- Job: holds the disc end of a setting screw in place along the screw's axis, so that turning the screw moves a cam plate both ways.
- Datum: front face of the base plate, which has a 6 mm through hole, 12 mm deep, for this part.
- The screw lies parallel to that face, 6 mm above it. Its disc is 9.5 mm across and 1.5 mm thick; the stem beside the disc is 5 mm.
- As the plate turns ±5°, the screw tilts with it and its disc shifts sideways, 1 mm one way and 3.5 mm the other.
- Nothing may stand out behind the base plate.
- Moved only by hand when setting; the plate is clamped in use. Indoors.
- 2,000 a year.

The screw tilts by 5° either way, so its anchor has to swivel. A turned pin with a 5.96 mm stem does that in the 6 mm hole. The stem is 8 mm long and ends inside the plate.

A 1.7 mm slot across the head takes the disc with 0.2 mm of play. It runs right through, so the disc can shift sideways as the plate turns. Its floor lies 0.8 mm above the base plate, 0.45 mm below the disc.

The head is 3.2 mm high, which keeps it 0.3 mm under the screw's stem, and 10.5 mm across. With the disc in its slot, the pin can't lift out, so it needs no fastening. Loads are only those of a hand key, so free-cutting steel is enough; it is blackened against rust.

CAD program (OpenSCAD, mm):

```openscad
// Anchor pin.

$fn = 96;

LEAD = 0.3;
ANCHOR_D = 10.5;
ANCHOR_H = 3.2;
ANCHOR_STEM = 6;
ANCHOR_L = 8;
ANCHOR_SLOT = 1.7;
ANCHOR_FLOOR = 0.8;

eps = 0.01;

stem = ANCHOR_STEM - 0.04;  // swivels in the base plate

// The turned outline, with a lead on the head's top and the stem's tip.
module turned_pin() {
    rotate_extrude()
        polygon([
            [0, -ANCHOR_L],
            [stem / 2 - LEAD, -ANCHOR_L],
            [stem / 2, -ANCHOR_L + LEAD],
            [stem / 2, 0],
            [ANCHOR_D / 2, 0],
            [ANCHOR_D / 2, ANCHOR_H - LEAD],
            [ANCHOR_D / 2 - LEAD, ANCHOR_H],
            [0, ANCHOR_H]
        ]);
}

difference() {
    turned_pin();

    // Screwdriver slot across the head.
    translate([-ANCHOR_D, -ANCHOR_SLOT / 2, ANCHOR_FLOOR])
        cube([2 * ANCHOR_D, ANCHOR_SLOT, ANCHOR_H - ANCHOR_FLOOR + eps]);
}
```
